- One of four feet that carry a laboratory shaker and damp its sway on the bench.
- Datum: screw axis and the flat underside of the case, which stands 14 mm above the bench before the weight comes on.
- An M5 screw holds the foot by a washer 15 mm across. A steel sleeve, 8 mm across and 3 mm long, keeps washer and case apart. The screw's head ends 7.9 mm below the underside.
- A ring on the case surrounds the foot: 37.3 mm inside, 3 mm deep.
- Load: a quarter of 10 kg, or 25 N. Under it the case should settle about 2 mm.
- The shaker runs at 300 to 3,000 rpm. Users press on it with up to 85 N; the screw must not touch the bench then.
- Water and 70% ethanol may reach it.
- 8,000 a year.

Settling by 2 mm puts the vertical resonance at √(9.81 / 0.002) = 70 rad/s, or about 670 rpm. That lies inside the speed range, so the foot must damp as well as yield. I mould it in a damping polyurethane rubber.

The washer holds a 3 mm thick hub. Its 7.7 mm bore grips the 8 mm sleeve. From the hub a conical web, about 3 mm thick at its root, slopes down to a rim 36 mm across. The web bends under the weight, while the rim stands on the bench.

The rim is 10 mm high and nearly 5 mm wide. When somebody presses on the instrument, the case comes down on it and stops. Even with the underside at 10 mm, the screw's head is still 2.1 mm off the bench.

The hollow opens downward, so the foot leaves its mould without an undercut. Eight flutes, about 2 mm deep, run down the rim. Stiffness and damping are to be tested.

The part in FreeCAD (millimetres):

```python
"""Foot. A damping mount: the hub rides on a conical web over a fluted rim, which stops the case under a push.

The screw axis is z, which points up from the bench at z = 0; the case's underside is at TRAY_Z.
"""

import math
import FreeCAD as App
import Part
from FreeCAD import Vector

TRAY_Z = 14
FOOT_D = 36
FOOT_RIM = 10
FOOT_WALL = 5
FOOT_SEAT = 11
FOOT_BORE = 7.7
WASHER_D = 15
AXIS = Vector(0, 0, 1)


def tan(angle):
    return math.tan(math.radians(angle))


def rod(d, z0, z1, draft):
    """A round boss or hole, d across at z0, that narrows toward z1."""
    height = abs(z1 - z0)
    return Part.makeCone(d / 2, d / 2 - height * tan(draft), height, Vector(0, 0, z0), Vector(0, 0, z1 - z0))


def corner_arc(before, corner, after, radius):
    """The arc that rounds a corner of a profile."""
    u = (before - corner).normalize()
    v = (after - corner).normalize()
    half = u.getAngle(v) / 2
    inward = (u + v).normalize()
    setback = radius / math.tan(half)
    middle = corner + inward * (radius / math.sin(half) - radius)
    return Part.Arc(corner + u * setback, middle, corner + v * setback).toShape()


r, bore, hub = FOOT_D / 2, FOOT_BORE / 2, WASHER_D / 2

# drawn unloaded: the hub settles 2 mm
points = [Vector(x, 0, z) for x, z in (
    (bore, TRAY_Z), (bore, FOOT_SEAT), (hub, FOOT_SEAT), (r - FOOT_WALL - 0.5, FOOT_RIM - 2.5), (r - FOOT_WALL, 0), (r - 0.3, 0),
    (r, FOOT_RIM), (hub - 0.5, TRAY_Z))]
inner = corner_arc(points[3], points[4], points[5], 0.8)
outer = corner_arc(points[4], points[5], points[6], 0.8)
inner_start, inner_end = inner.valueAt(inner.FirstParameter), inner.valueAt(inner.LastParameter)
outer_start, outer_end = outer.valueAt(outer.FirstParameter), outer.valueAt(outer.LastParameter)
sides = Part.makePolygon([outer_end] + points[6:] + points[:4] + [inner_start])
floor = Part.makeLine(inner_end, outer_start)
profile = Part.Face(Part.Wire(sides.Edges + [inner, floor, outer]))

# turned so that the seam of the rim falls in a flute
body = profile.revolve(Vector(), AXIS, 360).rotated(Vector(), AXIS, 22.5)

flute = rod(10, 0, TRAY_Z, draft=1).translated(Vector(r + 2.5, 0, 0))
flutes = [flute.rotated(Vector(), AXIS, 22.5 + i * 360 / 8) for i in range(8)]

result = body.cut(flutes)
Part.show(result)
```
